- End piece of an adjustable link in a vacuum valve. The same piece serves both ends.
- Datum: its pin axis; 12 mm pin.
- Joins an eye 12 mm thick, with a 0.5 mm washer and 0.4 mm of play on each side.
- At the upper end the eye belongs to a lever 26 mm wide, which folds to 35 degrees from the link and reaches 40 mm along it.
- At the lower end a flat shoulder lies 16 mm below the axis, while the link swings from 21 degrees on one side of vertical to 52 on the other.
- Threaded rod M12 × 1.25 on the link's axis, ending 49.6 mm from the datum. It is set by half turns and locked by a nut 18 mm across flats.
- 4 kN along the link.
- Vacuum: no oil, no trapped gas. 150 °C.
- 120 a year.

The folding lever decides the length. Its edge comes 40 mm up the link, so the slot, 13.8 mm wide, runs 47 mm from the pin. The body goes on to 66 mm, which gives the rod 66 − 49.6 = 16.4 mm of thread, well over its diameter, and a flat end for the lock nut.

The thread opens into the slot. Gas cannot be trapped behind the rod, and the rod has 2.6 mm to move before it enters the slot.

The fork is milled from 24 mm square 304L bar, with both cheeks reamed together. Round the pin it ends in a 12 mm radius, so it swings over the shoulder with 4 mm to spare at every angle. The cheeks are 5.1 mm thick and carry 4,000 / (2 × 5.1 × 12) = 33 MPa.

The part in FreeCAD (millimetres):

```python
"""Link fork."""

import FreeCAD as App
import Part
from FreeCAD import Vector

EYE_PLAY = 0.4
PIN_D = 12
EYE_T = 12
FORK = 24
WASHER_T = 0.5
SLOT_W = EYE_T + 2 * (WASHER_T + EYE_PLAY)
FORK_SLOT = 47
FORK_L = 66
TIE_D = 12


def fork_slot(depth):
    """The room for an eye in a fork, from below the pin up to depth."""
    r = SLOT_W / 2
    foot_l = Vector(-FORK, -r, -FORK)
    foot_r = Vector(-FORK, r, -FORK)
    top_l = Vector(-FORK, -r, depth - r)
    top_r = Vector(-FORK, r, depth - r)
    profile = Part.Wire([
        Part.makeLine(foot_l, top_l),
        Part.Arc(top_l, Vector(-FORK, 0, depth), top_r).toShape(),
        Part.makeLine(top_r, foot_r),
        Part.makeLine(foot_r, foot_l),
    ])
    return Part.Face(profile).extrude(Vector(2 * FORK, 0, 0))


r = FORK / 2
foot_l = Vector(-r, -r, 0)
foot_r = Vector(r, -r, 0)
top_l = Vector(-r, -r, FORK_L)
top_r = Vector(r, -r, FORK_L)
profile = Part.Wire([
    Part.Arc(foot_l, Vector(0, -r, -r), foot_r).toShape(),
    Part.makeLine(foot_r, top_r),
    Part.makeLine(top_r, top_l),
    Part.makeLine(top_l, foot_l),
])
fork = Part.Face(profile).extrude(Vector(0, FORK, 0))
fork = fork.cut(Part.makeCylinder(PIN_D / 2, FORK, Vector(0, -r, 0), Vector(0, 1, 0)))
fork = fork.cut(fork_slot(FORK_SLOT))
fork = fork.cut(Part.makeCylinder(TIE_D / 2, FORK_L))

result = fork.removeSplitter()
Part.show(result)
```
